A cleaning robot's side brush is driven by a small two-stage gearbox; this is its lower half. Datum: the output axis at the underside of the case's floor; x toward the motor, z up.

- Axes: output at x 0, middle gear at 15.5, motor at 29.0. The output gear is 25.7 mm across its tips; the gears lie between z 2.2 and 9.8. A flat lid closes the case at z 10.
- Output bush: bronze, 6 x 9 x 10 mm, knurled, from z -8 to 2, pressed in from above.
- Middle gear turns on a fixed 2 mm steel pin, from z -3 up to 11.
- Chassis: a 12.3 mm hole round the output from z -1 down to -11, open to the dirty side. The deck, with its top at z -1, also runs under the case's edges; under the middle gear it is free down to z -8.
- A felt ring, 12 x 6 x 2, seals the shaft below the bush.
- Two chassis bosses for 2.9 mm screws: (22, -20) and (49, 0), tops at z 7.5.
- Brush torque 0.12 N m at most. 50,000 a year.

The case has to hold the output and middle gears' axes true and keep hair out. I mould it in ABS as a trough 10 mm deep and 30.8 wide, with walls and floor of 1.8, which leaves over half a millimetre round the output gear.

A snout of 12.2 mm reaches into the chassis hole to z -10.5. It holds the bush over nearly its full length, and its end face takes the felt ring. The seat needs draft to leave the mould, but a drafted hole would grip the bush at one end only. So six narrow ribs stand straight in the drafted seat, bored to 8.94, and hold it all along. A shoulder at z -8 stops it.

At 0.12 N m the output gear pushes on the middle one with 0.12 / 0.0125 = 9.6 N. The pin is therefore pressed 5 mm deep into a boss that extends below the floor. Two lugs, 2.5 thick, lie on the chassis bosses.

The part in CadQuery (millimetres):

```python
"""Brush case."""

import math
import cadquery as cq

WALL = 2.5
DRAFT, RIB_DRAFT = 1.0, 0.6
CLEAR = 3.2
END_PLAY = 0.15
BUSH = (6, 9, 10)  # ISO 2795 bore, outside, length
BUSH_PRESS = 0.06
PIN_SEAT = 1.985
BRUSH_MODULE, BRUSH_TEETH = 0.5, (9, 45, 12, 50)
BRUSH_MID = BRUSH_MODULE * (BRUSH_TEETH[2] + BRUSH_TEETH[3]) / 2
BRUSH_MOTOR = BRUSH_MID + BRUSH_MODULE * (BRUSH_TEETH[0] + BRUSH_TEETH[1]) / 2
BRUSH_CASE_R = 15.4
BRUSH_CASE_H = 10
BRUSH_SEAT = (1.8, -10.5)
BRUSH_EARS = [(22, -20), (49, 0)]


def post(x, y, d, z0, z1, draft=0.0):
    h = abs(z1 - z0)
    start, way = cq.Vector(x, y, z0), cq.Vector(0, 0, z1 - z0)
    if draft:
        return cq.Solid.makeCone(d / 2, d / 2 - h * math.tan(math.radians(draft)), h, start, way)
    return cq.Solid.makeCylinder(d / 2, h, start, way)


def bore(x, y, d, z0, z1, lead=0.3):
    """A hole from z0 with a lead-in chamfer there."""
    way = math.copysign(lead, z1 - z0)
    return (
        cq.Workplane("XZ", origin=(x, y, 0))
        .polyline([(0, z0), (d / 2 + lead, z0), (d / 2, z0 + way), (d / 2, z1), (0, z1)])
        .close()
        .revolve(360, (0, 0, 0), (0, 1, 0))
    )


def brush_outline(z0, z1, inset=0):
    d = 2 * (BRUSH_CASE_R - inset)
    small = d - 2 * abs(z1 - z0) * math.tan(math.radians(DRAFT))
    return (
        cq.Workplane("XY", origin=(BRUSH_MOTOR / 2, 0, z0))
        .slot2D(BRUSH_MOTOR + d, d)
        .workplane(offset=z1 - z0)
        .slot2D(BRUSH_MOTOR + small, small)
        .loft(ruled=True)
    )


def brush_lug(ear, z0, z1):
    x, y = ear
    inner = (min(x, BRUSH_MOTOR + 10), y / 2)
    angle = math.degrees(math.atan2(inner[1] - y, inner[0] - x))
    return (
        cq.Workplane("XY", origin=((x + inner[0]) / 2, (y + inner[1]) / 2, z0))
        .slot2D(math.dist(ear, inner) + 8, 8, angle)
        .extrude(z1 - z0)
    )


top, shoulder = BRUSH_SEAT[0], 2 - BUSH[2]

part = brush_outline(BRUSH_CASE_H, 0)
for ear in BRUSH_EARS:
    part = part.union(brush_lug(ear, BRUSH_CASE_H - WALL, BRUSH_CASE_H))
part = part.union(post(0, 0, 12.2, 0, BRUSH_SEAT[1], RIB_DRAFT))

part = part.cut(brush_outline(BRUSH_CASE_H, 1.8, 1.8))
for x, y in BRUSH_EARS:
    part = part.cut(post(x, y, CLEAR, 0, 20))

part = part.union(post(BRUSH_MID, 0, 5, 0, -4.2, DRAFT)).union(post(BRUSH_MID, 0, 5, 1, 2.2 - END_PLAY))

# six straight ribs in the drafted seat grip the bush along its length
part = part.cut(post(0, 0, BUSH[1] + 0.5, top, shoulder, RIB_DRAFT))
rib_h = top - 0.6 - shoulder
lean = rib_h * math.tan(math.radians(RIB_DRAFT))
rib = (
    cq.Workplane("XY", origin=(4.6, 0, shoulder))
    .rect(1.2, 0.8)
    .workplane(offset=rib_h)
    .rect(1.2 - 2 * lean, 0.8 - 2 * lean)
    .loft(ruled=True)
)
for k in range(6):
    part = part.union(rib.rotate((0, 0, 0), (0, 0, 1), 60 * k + 30))

part = (
    part.cut(bore(0, 0, BUSH[1] - BUSH_PRESS, top - 0.6, shoulder, 0.15))
    .cut(post(0, 0, 7, 0, BRUSH_SEAT[1]))
    .cut(bore(BRUSH_MID, 0, PIN_SEAT, 2.2 - END_PLAY, -3))
)

result = part
```
